Where two limit switch leads leave the cover on a press's body tube, something must close the opening against grit and oil mist and keep a tug on the leads from reaching the switches. The opening is 16 mm wide and 13 high above the tube's flat, with 27 mm of free length inside it; the leads are 3 mm each, lie together within a 6 mm circle whose middle is 3.5 above the flat and halfway across, and already carry switches and connectors when this part goes on. The press is built 300 times a year.

I fill the opening with a rubber block. It is 16 wide, like the opening, and 14.6 tall, so cover and tube squeeze it by 0.8 at top and bottom, 11% in all. That closes the joint and presses the block onto the leads.

The leads share one hole of 5.1 mm, 15% less than the 6 mm they span together, and its grip takes their pull. Two round leads don't fill a round hole, so small gaps may remain beside them; that is to be checked with dust.

The leads can't be threaded through, because their ends are already fitted. A slit runs from the hole to the edge that faces the tube. It is a plain knife cut with no width, which the program draws 0.05 mm wide only to show it. Each 3 mm lead has to be pushed past its lips and doesn't fall out again. The tube covers only the slit's lower edge, so a slit 2 mm wide would leave a way about 2 mm wide and 1 mm high open under the leads, through the whole 6 mm of the block, and let in grit and oil mist. The lips of the knife cut part for the leads, and the squeeze presses them together again: the block's face is 16 x 14.6 less the hole, or 213 mm2, and has to go into 16 x 13 less the leads, or 194 mm2. The check with dust is to cover them too.

Nitrile stands up to oil mist. The outline is the same all the way through, so the block is simply cut from 6 mm sheet, without a mould.

CAD program (FreeCAD, mm):

```python
"""End saddle. Closes the cover's open end against grit, and takes the pull of both leads

X runs across the tube's flat from the middle of the cover, so the middle of the opening is at X = -3.5.
Y = 0 is the flat, and Y points away from it; Z runs along the leads.
"""

import math

import FreeCAD as App
import Part
from FreeCAD import Vector

EDGE = 0.5
DOG_X = 215.5
STRIP_X = 87
STRIP_W = 26
STRIP_H = 14.5
STRIP_WALL = 1.5
STRIP_ROOM_W = 16
SADDLE_T, SADDLE_NIP, LEAD_SQUEEZE = 6, 0.8, 0.15  # rubber saddles in the cover: squeezed by the nip at top and bottom, and by that share round the leads
SADDLES = {"mouth": (STRIP_X + 4, -3.5, 6, 3.5), "between": (DOG_X + 25, -6, 3, 5)}  # station, place across, size and height of the leads
KNIFE_CUT = 0.05  # the slit is cut with a blade and takes no rubber away; this width only shows it
name = "mouth"

_, across, d, height = SADDLES[name]
block = Part.makeBox(
    STRIP_ROOM_W,
    STRIP_H - STRIP_WALL + 2 * SADDLE_NIP,
    SADDLE_T,
    Vector(STRIP_WALL - STRIP_W / 2, -SADDLE_NIP, 0),
)
corners = [e for e in block.Edges if e.BoundBox.ZLength > SADDLE_T / 2]
block = block.makeFillet(EDGE, corners)

# lead hole, open to the bottom through a slit
radius = d * (1 - LEAD_SQUEEZE) / 2
half_slit = KNIFE_CUT / 2
slit_top = height - math.sqrt(radius**2 - half_slit**2)
left = Vector(across - half_slit, slit_top, 0)
right = Vector(across + half_slit, slit_top, 0)
arc = Part.Arc(left, Vector(across, height + radius, 0), right).toShape()
slit = Part.makePolygon([
    right,
    Vector(across + half_slit, -height, 0),
    Vector(across - half_slit, -height, 0),
    left,
])
opening = Part.Face(Part.Wire([arc] + slit.Edges)).extrude(Vector(0, 0, SADDLE_T))

result = block.cut(opening)
Part.show(result)
```
